- The bending hand joint of a small robot. It turns between two fork cheeks and holds the drive that spins the tool.
- Datum: the bend axis, along x; the tool axis points down through it (mm).
- Fork faces: x 19.9 and −26. Both are painted castings.
- Bend drive output: face at x 13.5, 58 across. Eight M3 on a 52 circle, four in front and four behind, at ±12 and ±28 degrees from level; a 3 mm dowel behind, at radius 26. A 2 mm steel plate lies under each four heads. Peak 28 N m.
- Far side: a hollow bearing stub with a 36 mm pilot, true to the output.
- Tool reducer: seat 53.5 below the axis, 34 pilot, 57 flange, six M3 on a 50 circle.
- Its motor: 25 across with a 26 square flange, 68 long, face 42 below, 20 pilot, four M2.5 on a 30 circle. It goes in from above. It runs on 200 V, so the housing takes an M4 earth screw.
- Polyurethane stops, 15 across, meet flat flanks 39 mm from the middle, at x 10 and 41 below the axis.
- Payload 4 kg. 1,500 a year.

The fork leaves 45.9 mm. Taking 1.5 mm a side for raw, painted faces leaves a housing 42.9 mm wide, and the motor stands upright right across the bend axis. So the housing is two discs with an open room between them, joined below by a round nose for the reducer. A356, gravity die cast round sand cores, gives this shape; the seats are milled.

**Bend drive.** The motor blocks the middle, so the output bolts to two pads, in front of the motor and behind it, each 6 mm thick and milled on both faces. The steel plates spread the heads' load: a bare M3 head would press the casting with 2500 / 14.7 = 170 MPa, and as-cast A356 yields at some 120. At 2.5 kN a screw, friction holds 8 × 2.5 × 0.12 × 26 = 62 N m, against 28.

**Alignment.** The output's seat and the 36 mm stub seat are bored in one clamping, so the two bearings don't bind.

**Tool drive.** Motor pilot, reducer pilot and flange seat are stepped bores on one axis, cut from below.

The top is open for the motor and takes a separate ABS cover, 2.5 mm thick. Between the discs the neck's sides step in to ±36.5 mm, so that the cover lies flush at ±39. The stops therefore press mostly on the cover, with the casting close behind it, and the housing misses the need for flanks at 39 mm. The drive's peak gives 28 / 0.041 = 683 N, or 7 MPa on a stop's 11 mm flat, which ABS bears. A crash at full speed loads it harder and may crack the cover. Without the cover the stops catch only the near disc's edge.

So the core must change: from x 2 to the near disc the neck stays full at ±39 mm, up to the ledge 37 below the axis, and the cover is notched from its lower edge to fit round it. A stop's flat, from x 4.5 to 15.5, then lands almost wholly on the casting. Until that is done, the joint isn't run open, and the cover is checked for cracks after every crash.

The model, in CadQuery:

```python
"""Wrist housing. J5 is the bend drive and J6 the tool's; the front is -y."""

import math
import cadquery as cq

X, Y, Z = (1, 0, 0), (0, 1, 0), (0, 0, 1)
STOCK = 1.5  # on machined faces of castings
DRAFT = math.tan(math.radians(0.8))
RUNNING_GAP = 1.5  # beside a cast face: two castings' 0.4 and their paint leave 0.6 of it
LEAD_IN = 0.5
PITCH = {2.5: 0.45, 3: 0.5, 4: 0.7}  # ISO 261, coarse
TAP_DRILL = {2.5: 2.05, 3: 2.5, 4: 3.3}
CLEAR = {3: 3.4}  # ISO 273, medium
DRILL_POINT = math.tan(math.radians(20))


def on(point, way):
    """A workplane at point whose normal runs along way."""
    return cq.Workplane(cq.Plane(point, Y if way[0] else X, way))


def polar(radius, angle):
    return radius * math.cos(math.radians(angle)), radius * math.sin(math.radians(angle))


def tangents(rounds, grow=0):
    """The straights (from, to) that join circles (u, v, r) anticlockwise; a negative r is a hollow corner."""
    straights = []
    for (u, v, r), (p, q, s) in zip(rounds, rounds[1:] + rounds[:1]):
        length = math.hypot(p - u, q - v)
        lean, du, dv = (r - s) / length, (p - u) / length, (q - v) / length
        square = math.sqrt(1 - lean * lean)
        out_u, out_v = du * lean + dv * square, dv * lean - du * square
        straights.append(((u + out_u * (r + grow), v + out_v * (r + grow)),
                          (p + out_u * (s + grow), q + out_v * (s + grow))))
    return straights


def outline(x, rounds, grow=0):
    """A closed side outline at x."""
    straights = tangents(rounds, grow)
    path = on((x, 0, 0), X).moveTo(*straights[0][0])
    for (_, b), (c, _) in zip(straights, straights[1:] + straights[:1]):
        path = path.lineTo(*b).tangentArcPoint(c, relative=False)
    return path.close()


def turned(profile):
    """A half section (r, z) revolved about z."""
    return cq.Workplane("XZ").polyline(profile).close().revolve(360, (0, 0, 0), (0, 1, 0)).val()


def put(places, solid):
    """The solid at each point of a workplane."""
    return places.eachpoint(lambda at: solid.moved(at), True)


def seat(d, depth):
    r = d / 2
    return turned([(0, 0), (r + LEAD_IN, 0), (r, -LEAD_IN), (r, -depth), (0, -depth)])


def hole(mouth, d, deep):
    return turned([(0, 0), *mouth, (d / 2, -deep), (0, -deep - DRILL_POINT * d / 2)])


def drill(d, depth):
    return hole([(d / 2, 0)], d, depth)


def tap(size, depth):
    r, d = size / 2, TAP_DRILL[size]
    return hole([(r, 0), (r, -depth), (d / 2, -depth)], d, depth + 3 * PITCH[size])


def ream(size, depth):
    r, d = size / 2, size - 0.2
    return hole([(r + 0.3, 0), (r, -0.3), (r, -depth), (d / 2, -depth)], d, depth + 1)


# The reducers R5 and R6 and the motor M33
R5_OUT_D, R5_OUT_PCD, R5_OUT_ANGLES = 58, 52, (-28, -12, 12, 28, 152, 168, 192, 208)
R5_PIN, R5_PIN_R = 3, 26
R6_OD, R6_PCD, R6_COUNT, R6_SCREW, R6_SPIGOT, R6_DEPTH = 57, 50, 6, 3, 34, 7
M33_PILOT, M33_PCD, M33_SCREW = 20, 30, 2.5
R5_OUTPUT_SPOTS = [polar(R5_OUT_PCD / 2, angle) for angle in R5_OUT_ANGLES]

FORE_NEAR, FORE_FAR = 19.9, -26  # the cheeks' inner faces
NOSE = [(30, -48.2), (33, -53.5), (33, -58)]  # the wrist's round end: radius, height
J5_OUTPUT_X = 13.5
WRIST_NECK = 39
WRIST_NEAR, WRIST_FAR, WRIST_R = FORE_NEAR - RUNNING_GAP, FORE_FAR + RUNNING_GAP, 46.5
WRIST_ROOM = (-20.5, 14)  # between its two discs
WRIST_SIDE = [(0, 0, WRIST_R), (-WRIST_NECK - 10, -29, -10), (2 - WRIST_NECK, -46.8, 2), (WRIST_NECK - 2, -46.8, 2), (WRIST_NECK + 10, -29, -10)]
J5_PAD_X, J5_PAD = 7.5, [(27, -17, 5), (30.5, 0, 5), (27, 17, 5), (22, 19, 3), (22, -19, 3)]
J5_STUB_SEAT = 36
WRIST_COVER_WALL, WRIST_COVER_SCREW = 2.5, (-3, -42)
J6_SEAT_Z, J6_MOTOR_Z = -53.5, -42
J6_PILOT_Z = J6_SEAT_Z + R6_DEPTH + 0.3
WRIST_EARTH = (-13, -31.5, -36.6)
DOWN = (0, 0, -1)

# Skin: two drafted halves with rounded edges, and the round nose
sections = [outline(x, WRIST_SIDE, -DRAFT * abs(x)).val() for x in (WRIST_FAR, 0, WRIST_NEAR)]
nose = (
    cq.Workplane("YZ")
    .polyline([(0, NOSE[0][1] + 0.9), *NOSE, (0, NOSE[2][1])])
    .close()
    .revolve(360, (0, 0, 0), (0, 1, 0))
)
skin = (
    cq.Workplane(obj=cq.Solid.makeLoft(sections, True))
    .faces("<X or >X")
    .edges()
    .fillet(1.2)
    .union(nose)
)

# Core: the room between the discs, less the output's pads and the earth boss
ledge, floor = WRIST_NECK - WRIST_COVER_WALL, J6_MOTOR_Z + STOCK
half = [(24, floor), (27, -37), (ledge, -37), (ledge, -50), (65, -50), (65, 70)]
pad = outline(J5_PAD_X, J5_PAD).extrude(WRIST_NEAR - J5_PAD_X)
boss = turned([(0, 0), (4.575, 0), (4.65, -1.5), (0, -1.5)])
core = (
    on((WRIST_ROOM[0], 0, 0), X)
    .polyline(half + [(-y, z) for y, z in half[::-1]])
    .close()
    .extrude(WRIST_ROOM[1] - WRIST_ROOM[0])
    .cut(pad)
    .cut(pad.rotate((0, 0, 0), (1, 0, 0), 180))
    .cut(put(on(WRIST_EARTH, Z), boss))
)

wrist = skin.cut(core)

# J5: the output's seat, and the stub's, bored in one clamping with it
wrist = (
    wrist
    .cut(put(on((WRIST_NEAR, 0, 0), X), seat(R5_OUT_D, WRIST_NEAR - J5_OUTPUT_X)))
    .cut(put(on((WRIST_ROOM[0], 0, 0), X), seat(J5_STUB_SEAT, 7)))
    .cut(put(on((J5_OUTPUT_X, 0, 0), X).pushPoints(R5_OUTPUT_SPOTS), drill(CLEAR[3], 8.5)))
    .cut(put(on((J5_OUTPUT_X, R5_PIN_R, 0), X), ream(R5_PIN, 8)))
    # ways for the driver
    .cut(put(on((WRIST_FAR, 0, 0), (-1, 0, 0)).pushPoints(R5_OUTPUT_SPOTS), drill(5, 5)))
)

# J6: the reducer's and the motor's seats
motor_face = (
    cq.Workplane("XY", origin=((13.5 - 19) / 2, 0, J6_MOTOR_Z))
    .rect(13.5 + 19, 2 * 18.5)
    .extrude(STOCK + 0.5)
    .edges("|Z")
    .fillet(9.5)
)
wrist = (
    wrist
    .cut(on((0, 0, NOSE[2][1]), Z).circle((R6_OD + 1) / 2).extrude(J6_SEAT_Z - NOSE[2][1]))
    .cut(put(on((0, 0, J6_SEAT_Z), DOWN), seat(R6_SPIGOT, R6_DEPTH + 0.3)))
    .cut(put(on((0, 0, J6_PILOT_Z), DOWN), seat(M33_PILOT, 6.5)))
    .cut(motor_face)
    .cut(put(on((0, 0, J6_SEAT_Z), DOWN).polarArray(R6_PCD / 2, 180 / R6_COUNT, 360, R6_COUNT), tap(R6_SCREW, 8)))
    .cut(put(on((0, 0, J6_PILOT_Z), DOWN).polarArray(M33_PCD / 2, 45, 360, 4), tap(M33_SCREW, 7)))
)

# Earth tap, witness hole and cover screws
wrist = (
    wrist
    .cut(put(on(WRIST_EARTH, Z), tap(4, 6)))
    .cut(put(on((-22.7, WRIST_R - 0.2, 0), Y), drill(2, 1.5)))  # it meets the cheek's with J5 at -90 degrees
)
for side in (1, -1):
    screw = on((WRIST_COVER_SCREW[0], side * ledge, WRIST_COVER_SCREW[1]), (0, side, 0))
    wrist = wrist.cut(put(screw, tap(3, 5.5)))

result = wrist
```
